Where the cable leaves our waterproof servo we need a seal that also takes the tugs, since the cores are soldered to a board just inside. The cable is flat: three round cores of 1.2, side by side and touching.

Put the origin on the cable's centre at the outside of the case wall, x pointing inwards. The wall is about 1 thick and has a notch 4.9 wide and 2.4 high, centred on the cable and open at the bottom. A cover then closes it from below at z −1.2, with a rim 1.4 thick that carries a soft sealing cord. Outside, boot and cable run out under the mount's plate through a gap 7 wide. Expect water jets and rough handling. 100,000 a year.

Everything here seals by squeeze, so the boot is a soft TPE, injection moulded.

The neck is 5.2 × 2.7, 0.3 larger than the notch both ways. The cover's rim and cord press it home when the case is closed. The cores pass through ways of 0.95, 0.25 under their own size, so the cable is gripped all round; that seals it and keeps a pull off the solder.

A flange 5.6 wide and 0.7 thick behind the wall stops the boot from being pulled out. It grows upwards and sideways only, because the cover's 1.4 rim reaches in below it. Outside, a collar 6.2 × 3.2 covers the notch's edges.

From the collar the boot tapers to 4.7 × 2.3 at its tip, 3.2 from the wall, so the cable bends gradually. At 6.2 wide the boot passes the mount's 7 mm gap. A side core forms the way for the cable.

The model, in FreeCAD:

```python
"""Lead boot."""

import math

import FreeCAD as App
import Part
from FreeCAD import Vector

EDGE = 0.3
LOW_SEAM = 5.1
WALL = 1.05
WIRE_D, LEAD_Z = 1.2, 6.3
BOOT_W, BOOT_H, BOOT_COLLAR, BOOT_L = 6.2, 3.2, 1.5, 3.2
BOOT_NOSE, BOOT_TIP = (5.6, 2.7), (4.7, 2.3)
NECK_W, NECK_SQUEEZE, FLANGE_W, FLANGE_T, WIRE_GRIP = 4.9, 0.3, 5.6, 0.7, 0.25
NECK_H = 2 * (LEAD_Z - LOW_SEAM)


def rounded_rectangle(x, width, height, radius):
    """A wire across the x axis, centred on it."""
    y, z = width / 2, height / 2
    a, b = y - radius, z - radius
    m = radius * math.sqrt(0.5)
    edges = [
        Part.LineSegment(Vector(x, -a, -z), Vector(x, a, -z)),
        Part.Arc(Vector(x, a, -z), Vector(x, a + m, -b - m), Vector(x, y, -b)),
        Part.LineSegment(Vector(x, y, -b), Vector(x, y, b)),
        Part.Arc(Vector(x, y, b), Vector(x, a + m, b + m), Vector(x, a, z)),
        Part.LineSegment(Vector(x, a, z), Vector(x, -a, z)),
        Part.Arc(Vector(x, -a, z), Vector(x, -a - m, b + m), Vector(x, -y, b)),
        Part.LineSegment(Vector(x, -y, b), Vector(x, -y, -b)),
        Part.Arc(Vector(x, -y, -b), Vector(x, -a - m, -b - m), Vector(x, -a, -z)),
    ]
    return Part.Wire([e.toShape() for e in edges])


def wire_way(x):
    """The section of the flat three-core lead, less the grip that seals it and takes a pull off its solder joints."""
    r = (WIRE_D - WIRE_GRIP) / 2
    h = (WIRE_D / 2 - WIRE_GRIP) / 2
    d = math.sqrt(r**2 - h**2)
    edges = [
        Part.Arc(Vector(x, -WIRE_D + d, h), Vector(x, -WIRE_D - r, 0), Vector(x, -WIRE_D + d, -h)),
        Part.LineSegment(Vector(x, -WIRE_D + d, -h), Vector(x, -d, -h)),
        Part.Arc(Vector(x, -d, -h), Vector(x, 0, -r), Vector(x, d, -h)),
        Part.LineSegment(Vector(x, d, -h), Vector(x, WIRE_D - d, -h)),
        Part.Arc(Vector(x, WIRE_D - d, -h), Vector(x, WIRE_D + r, 0), Vector(x, WIRE_D - d, h)),
        Part.LineSegment(Vector(x, WIRE_D - d, h), Vector(x, d, h)),
        Part.Arc(Vector(x, d, h), Vector(x, 0, r), Vector(x, -d, h)),
        Part.LineSegment(Vector(x, -d, h), Vector(x, -WIRE_D + d, h)),
    ]
    return Part.Face(Part.Wire([e.toShape() for e in edges]))


def make_lead_boot():
    """Around the lead, which runs along x; the case's outside lies on x = 0."""
    collar = Part.makeBox(BOOT_COLLAR + NECK_SQUEEZE / 2, BOOT_W, BOOT_H,
                          Vector(-BOOT_COLLAR, -BOOT_W / 2, -BOOT_H / 2))
    collar = collar.makeFillet(EDGE, [e for e in collar.Edges if e.CenterOfMass.x < -EDGE])

    nose = Part.makeLoft([rounded_rectangle(x, *size, 2 * EDGE)
                          for x, size in ((-BOOT_COLLAR + EDGE, BOOT_NOSE), (-BOOT_L, BOOT_TIP))], True, False)
    nose = nose.makeFillet(EDGE / 2, [e for e in nose.Edges if e.CenterOfMass.x < -BOOT_L + 0.01])

    # Neck that the case's notch squeezes, and the flange behind the wall
    neck_w, neck_h = NECK_W + NECK_SQUEEZE, NECK_H + NECK_SQUEEZE
    neck = Part.makeBox(WALL, neck_w, neck_h, Vector(0, -neck_w / 2, -neck_h / 2))
    flange = Part.makeBox(FLANGE_T, FLANGE_W, neck_h + FLANGE_T, Vector(WALL, -FLANGE_W / 2, -neck_h / 2))

    boot = collar.fuse(nose).fuse(neck).fuse(flange).removeSplitter()
    return boot.cut(wire_way(-BOOT_L).extrude(Vector(2 * BOOT_L, 0, 0)))


result = make_lead_boot()
Part.show(result)
```
